This piece joins a travel tripod's three legs to its column. Datum: the column's axis, with z = 0 at the leg pivots.

Each leg's fork, 16 mm wide inside, turns on a level 7.94 mm sleeve at 34.5 mm radius, 120° apart, with a 1.6 mm friction washer on each side. A latch 13.6 mm wide, pinned in the fork 5.3 mm outward of the pivot and 14.5 mm below it (leg vertical), must stop the leg at 22, 50 and 80° from vertical. Its flat nose starts 9 mm from the pivot, 21° below the outward line, and lifts 7° more at each wider stop. Folded, the fork's heel must land at z = -12, 22.5 to 25 mm from the axis.

The 22 mm column runs in a bush with a 26.9 by 10 mm spigot, fitted from below. On top, a collar threaded 28 x 1, 16 mm deep, closes a ring with a 2.4 mm tab.

Payload, shared evenly: 8.9 N·m a leg at 80°. Outdoor use; 50,000 a year.

Three lugs, stepped stops and a central bore make a shape to cast, not to mill, and the volume pays for the die. I use A380, painted, and machine only the fits: lug faces 12.8 mm apart, 8 mm pivot bores, and the neck with its 28 x 1 thread.

Each lug has three steps, 1.4 mm deep. Each is set out by turning the nose about its pin by that stop's lift, so it lies flat on the nose and load can't lift the latch. At 80° the force is 8.9 N·m / 12.2 mm = 730 N, or 41 MPa on the step.

A tapered pocket from below cores each lug and leaves two cheeks about 4.2 mm thick round the pivot. It ends short of the steps, which stay solid across. The lug's underside at z = -12 meets the fork's heel.

The lower bore is 27 mm for the bush. The neck's bore tapers from 23.4 to 22.6 mm, clear of the column, with a notch for the ring's tab and a 2 mm relief below the thread.

The model, in FreeCAD:

```python
"""Hub."""

import FreeCAD as App
import Part
from FreeCAD import Vector
from math import cos, radians, sin, sqrt, tan

TUBES = 22, 19, 16, 13
TUBE_STEP = 3
NOTCH_D = 3
SPREADS = (22, 50, 80)
STEP_LIFTS = (0, 7, 14)
PIVOT_R = 34.5
PIVOT_D = 8
HUB_D, HUB_BORE, HUB_LOW, HUB_TOP, NECK_TOP, HUB_LOCK, RELIEF = 36, 27, -12, 16, 34.5, 25, 2
LUG_W = 12.8
LUG_RADII = (9, 10.4, 11.8, 13.2)
NOSE_ANGLE = -21
LATCH_PIN = (5.3, -14.5)
DRAFT = 1
LUG_ANGLES = (0, 120, 240)

ORIGIN = Vector(0, 0, 0)
AXIS = Vector(0, 0, 1)


def polar(r, angle):
    return r * cos(radians(angle)), r * sin(radians(angle))


def swing(point, angle, about=(0, 0)):
    """Turns an (x, y) point counterclockwise about another."""
    x, y = point[0] - about[0], point[1] - about[1]
    c, s = cos(radians(angle)), sin(radians(angle))
    return about[0] + x * c - y * s, about[1] + x * s + y * c


def upright(point):
    """Stands an (x, y) point up in the XZ plane."""
    return Vector(point[0], 0, point[1])


def outline(*corners):
    """An upright face through (x, y) corners; a third figure rounds that corner, though not the first."""
    points = [upright(c) for c in corners]
    edges = []
    last = points[0]
    for i in range(1, len(corners)):
        point = points[i]
        if len(corners[i]) == 2:
            edges.append(Part.makeLine(last, point))
            last = point
            continue
        radius = corners[i][2]
        back = (points[i - 1] - point).normalize()
        ahead = (points[(i + 1) % len(points)] - point).normalize()
        half = back.getAngle(ahead) / 2
        start = point + back * (radius / tan(half))
        end = point + ahead * (radius / tan(half))
        middle = point + (back + ahead).normalize() * (radius / sin(half) - radius)
        edges.append(Part.makeLine(last, start))
        edges.append(Part.Arc(start, middle, end).toShape())
        last = end
    edges.append(Part.makeLine(last, points[0]))
    return Part.Face(Part.Wire(edges))


def turn(*corners):
    """Revolves (radius, z) corners."""
    return outline(*corners).revolve(ORIGIN, AXIS, 360)


def arc(start, end, radius):
    """An upright arc, counterclockwise from start to end."""
    chord = end - start
    sag = radius - sqrt(radius**2 - (chord.Length / 2) ** 2)
    outward = Vector(chord.z, 0, -chord.x).normalize()
    return Part.Arc(start, (start + end) * 0.5 + outward * sag, end).toShape()


def lug_steps():
    """Root and crest of the step for each spread. It lies flat on the latch's lifted nose, so that the load holds the latch shut."""
    return [
        [swing(swing(polar(r, NOSE_ANGLE), -lift, LATCH_PIN), spread) for r in LUG_RADII[:2]]
        for spread, lift in zip(SPREADS, STEP_LIFTS)
    ]


def lug_core():
    """A slot with draft, standing on the XY plane."""
    length, width, height = 21, 5.4, 17
    x = (length - width) / 2
    r1 = width / 2
    r2 = r1 - height * tan(radians(2.5))
    middle = Part.Face(
        Part.makePolygon([
            Vector(-x, -r1, 0), Vector(-x, r1, 0), Vector(-x, r2, height),
            Vector(-x, -r2, height), Vector(-x, -r1, 0),
        ])
    ).extrude(Vector(2 * x, 0, 0))
    end = Part.makeCone(r1, r2, height, ORIGIN, AXIS, 180)
    end = end.rotated(ORIGIN, AXIS, -90).translated(Vector(x, 0, 0))
    return middle.multiFuse([end, end.rotated(ORIGIN, AXIS, 180)]).removeSplitter()


def hub_casting():
    r, low, top = HUB_D / 2, (0, -LUG_RADII[0]), (0, LUG_RADII[3])
    side = Vector(PIVOT_R, -LUG_W, 0)
    across = Vector(0, 2 * LUG_W, 0)

    edges = []
    last = upright(low)
    for radius, (root, crest) in zip(LUG_RADII, lug_steps()):
        edges.append(arc(last, upright(root), radius))
        edges.append(Part.makeLine(upright(root), upright(crest)))
        last = upright(crest)
    edges.append(arc(last, upright(top), LUG_RADII[3]))
    edges.append(Part.makeLine(upright(top), upright(low)))
    steps = Part.Face(Part.Wire(edges)).extrude(across).translated(side)

    web = outline(
        low, top, (-4, LUG_RADII[3], 8), (-13, 8, 4), (-21, 8), (-21, HUB_LOW), (-8, HUB_LOW, 3)
    ).extrude(across).translated(side)

    # cored from below
    core = lug_core().translated(Vector(PIVOT_R - 6, 0, HUB_LOW))
    lug = steps.fuse(web).removeSplitter().common(lug_section().extrude(Vector(60, 0, 0))).cut(core)

    hub = turn(
        (0, HUB_LOW), (r - 0.3, HUB_LOW, 1), (r, 0), (r - 0.4, HUB_TOP, 1.5),
        (14.9, HUB_TOP), (14.5, NECK_TOP + 0.5), (0, NECK_TOP + 0.5),
    )
    for angle in LUG_ANGLES:
        hub = hub.fuse(lug.rotated(ORIGIN, AXIS, angle))
    hub = hub.removeSplitter()

    depth = HUB_TOP - HUB_LOW - 4
    bore = Part.makeCone(
        HUB_BORE / 2, HUB_BORE / 2 - depth * tan(radians(DRAFT)), depth, Vector(0, 0, HUB_LOW)
    )
    neck_r = (TUBES[0] + 1.4) / 2
    neck_bore = Part.makeCone(
        neck_r, neck_r - 25 * tan(radians(DRAFT)), 25, Vector(0, 0, NECK_TOP + 0.5), Vector(0, 0, -1)
    )
    w = NOTCH_D / 2
    d = 2.5 * tan(radians(3))
    notch = Part.makeWedge(-w, 0, -1, -1 + d, -w + d, w, 2.5, 1, 1 - d, w - d)
    notch.Placement = App.Placement(
        Vector(0, HUB_LOCK / 2 - 0.75, NECK_TOP + 0.5), App.Rotation(Vector(1, 0, 0), -90)
    )
    return hub.cut(bore).cut(neck_bore).cut(notch)


def lug_section():
    """Across a lug as cast: stock and draft on both cheeks."""
    w = LUG_W / 2 + 0.3
    points = [(w, -15), (w + 0.4, 0), (w, 15), (-w, 15), (-w - 0.4, 0), (-w, -15), (w, -15)]
    return Part.Face(Part.makePolygon([Vector(0, y, z) for y, z in points]))


r = (HUB_LOCK + TUBE_STEP) / 2
hub = hub_casting()
hub = hub.cut(
    turn(
        (r, HUB_TOP), (20, HUB_TOP), (20, 40), (0, 40),
        (0, NECK_TOP), (r - 0.6, NECK_TOP), (r, NECK_TOP - 0.6),
    )
)
# the collar tightens on over this relief
hub = hub.cut(turn((r - 0.7, HUB_TOP), (r, HUB_TOP), (r, HUB_TOP + RELIEF), (r - 0.7, HUB_TOP + RELIEF)))

# faces for the friction washers
near, far = PIVOT_R - 9, PIVOT_R + 22
inner, outer = LUG_W / 2, LUG_W / 2 + 10
round_end = Part.Arc(
    Vector(near, inner, -15), Vector(near - 5, inner + 5, -15), Vector(near, outer, -15)
).toShape()
sides = Part.makePolygon([
    Vector(near, outer, -15), Vector(far, outer, -15), Vector(far, inner, -15), Vector(near, inner, -15),
])
cheek = Part.Face(Part.Wire([round_end] + sides.Edges)).extrude(Vector(0, 0, 30))
cheeks = [cheek, cheek.mirror(ORIGIN, Vector(0, 1, 0))]
pivot = Part.makeCylinder(PIVOT_D / 2, 20, Vector(PIVOT_R, -10, 0), Vector(0, 1, 0))
for angle in LUG_ANGLES:
    for tool in cheeks + [pivot]:
        hub = hub.cut(tool.rotated(ORIGIN, AXIS, angle))

result = hub.removeSplitter()
Part.show(result)
```
